This part joins a landing leg to the flat underside of a spraying drone. Four M4 bolts come through that underside, 18 mm apart across the aircraft and 38 mm apart along it; their centre is the datum. The leg is an aluminium tube, 22 mm across, whose axis passes through the datum and leans 15° outward on its way down. Its upper end stands 8 mm from the datum along that axis, and a small self-cutting screw pins it at 45 mm, from the front or the back. The leg must come out for replacement but not work loose. A hard landing pushes 427 N straight up at the leg's foot, 532 mm down its axis, with a cross brace helping below. Mud and washing are routine, and 12,000 are used each year.

The landing load tries to lever the leg out sideways, so the grip must be long. The tube enters 52 mm deep into a barrel 29 mm across, which leaves a 3.5 mm wall. It butts on a shoulder, so the upward push does not rely on the clamp.

I mould it in PA6-GF30. A 36 x 52 x 4 mm flange takes the four bolts, and gussets on all four sides tie the barrel to it. A 1.6 mm slit and two M4 screws, 37 and 53 mm down, close the barrel on the tube; undoing them and the pin frees the leg.

A long cored bore needs draft, which would grip the tube at one end only. The bore is therefore cored small and drilled to 22.05 mm afterwards. The flange's holes are drilled in the same way, which keeps the lean true to them.

The part in OpenSCAD (millimetres):

```openscad
// Leg socket.

$fn = 96;

DRAFT = 0.6;
TAPER = tan(DRAFT);
M4_HOLE = 4.5;
BEAM_BOLTS = [for (x = [-9, 9], y = [-19, 19]) [x, y]];
GEAR_D = 22;
SPLAY = 15;
GEAR_SEAT = GEAR_D + 0.05;
CORED_D = GEAR_D - 1.6;  // the leg's seat is cored small and drilled
EAR_OFF = 18;
EAR_H = 4.8;
SLIT = 1.6;
LOCATOR_HOLE = 2.4;
FLANGE = [36, 52];
FLANGE_T = 4;
SOCKET_D = 29;
SOCKET_L = 60;
SOCKET_SEAT = 8;
SOCKET_EARS = [37, 53];
SOCKET_EAR_OFF = EAR_OFF + 1.5;
eps = 0.01;

drilled = true;

// Tilts its children from upright onto the leg's axis.
module on_leg_axis() {
    rotate([0, -SPLAY, 0]) children();
}

// Extrudes a YZ profile along x, centred.
module across(length) {
    rotate([90, 0, 90]) linear_extrude(length, center = true) children();
}

// A drilled hole going up, with the drill's point beyond its depth.
module drilling(d, depth) {
    translate([0, 0, -eps]) cylinder(h = depth + eps, d = d);
    translate([0, 0, depth - eps])
        cylinder(h = d / 2 / tan(59) + eps, r1 = d / 2, r2 = 0);
}

module flange() {
    x = FLANGE[0] / 2;
    y = FLANGE[1] / 2;
    reach = y + 4;
    edge = -FLANGE_T + (y - 19) * TAPER;
    intersection() {
        across(100)
            polygon([[-y, 0], [-y, edge], [0, -FLANGE_T - 19 * TAPER], [y, edge], [y, 0]]);
        // outward side, drafted from the middle
        translate([0, 0, -10]) linear_extrude(20)
            polygon([[-40, -reach], [x - reach * TAPER, -reach], [x, 0],
                     [x - reach * TAPER, reach], [-40, reach]]);
        // inward side, parallel to the leg
        on_leg_axis() translate([0, 0, -20]) linear_extrude(40)
            polygon([[40, -reach], [40, reach], [-x * cos(SPLAY) + reach * TAPER, reach],
                     [-x * cos(SPLAY), 0], [-x * cos(SPLAY) + reach * TAPER, -reach]]);
    }
}

module gussets() {
    // gussets fore and aft
    top = FLANGE[1] / 2 - 1 + 0.5 * (FLANGE_T - 1);
    bottom = FLANGE[1] / 2 - 1 + 0.5 * (FLANGE_T - 34);
    thin = 1.7 - 30 * TAPER;
    intersection() {
        across(10)
            polygon([[-top, -1], [-bottom, -34], [bottom, -34], [top, -1]]);
        translate([0, 0, -40]) linear_extrude(45)
            polygon([[1.7, 0], [thin, 30], [-thin, 30], [-1.7, 0], [-thin, -30], [thin, -30]]);
    }
    // gussets inward and outward
    rotate([90, 0, 0]) linear_extrude(2 * 1.6, center = true)
        polygon([[-FLANGE[0] / 2 + 1, -1], [-5, -32], [19.5, -22], [FLANGE[0] / 2 - 1, -1]]);
}

module ears() {
    for (down = SOCKET_EARS)
        hull()
            for (x = [SOCKET_EAR_OFF - 10, SOCKET_EAR_OFF], turn = [-90, 90])
                translate([x, 0, -down]) rotate([turn, 0, 0])
                    cylinder(h = EAR_H, r1 = 5, r2 = 5 - EAR_H * tan(2));
}

// The leg's bore as it is cored, with its shoulder, and the clamp's slit.
module leg_socket_core() {
    translate([0, 0, -SOCKET_SEAT - 110])
        cylinder(h = 110, r1 = CORED_D / 2 + 110 * TAPER, r2 = CORED_D / 2);
    translate([0, 0, -SOCKET_SEAT - 1])
        cylinder(h = 14, r1 = GEAR_D / 2 - 2, r2 = GEAR_D / 2 - 2 - 14 * tan(2));

    top = -SOCKET_EARS[0] + 12;
    wide = SLIT / 2 + (top + 118) * TAPER;
    translate([15, 0, 0]) across(30)
        polygon([[-SLIT / 2, top], [-wide, -118], [wide, -118], [SLIT / 2, top]]);
}

// What is drilled after moulding.
module leg_socket_holes() {
    on_leg_axis() translate([0, 0, -SOCKET_L])
        drilling(GEAR_SEAT, SOCKET_L - SOCKET_SEAT);
    for (p = BEAM_BOLTS)
        translate(p) rotate([180, 0, 0]) drilling(M4_HOLE, FLANGE_T + 1);
}

difference() {
    union() {
        flange();
        gussets();
        on_leg_axis() {
            translate([0, 0, -SOCKET_L]) cylinder(h = SOCKET_L + 6, d = SOCKET_D);
            ears();
        }
    }
    // everything stops at the flange's top
    translate([-50, -50, 0]) cube([100, 100, 50]);

    on_leg_axis() {
        leg_socket_core();
        for (down = SOCKET_EARS)
            translate([SOCKET_EAR_OFF, 0, -down]) rotate([90, 0, 0])
                cylinder(h = 16, d = M4_HOLE, center = true);
        translate([0, 0, -SOCKET_EARS[0] - 8]) rotate([90, 0, 0])
            cylinder(h = 16, d = LOCATOR_HOLE);
    }
    if (drilled) leg_socket_holes();
}
```
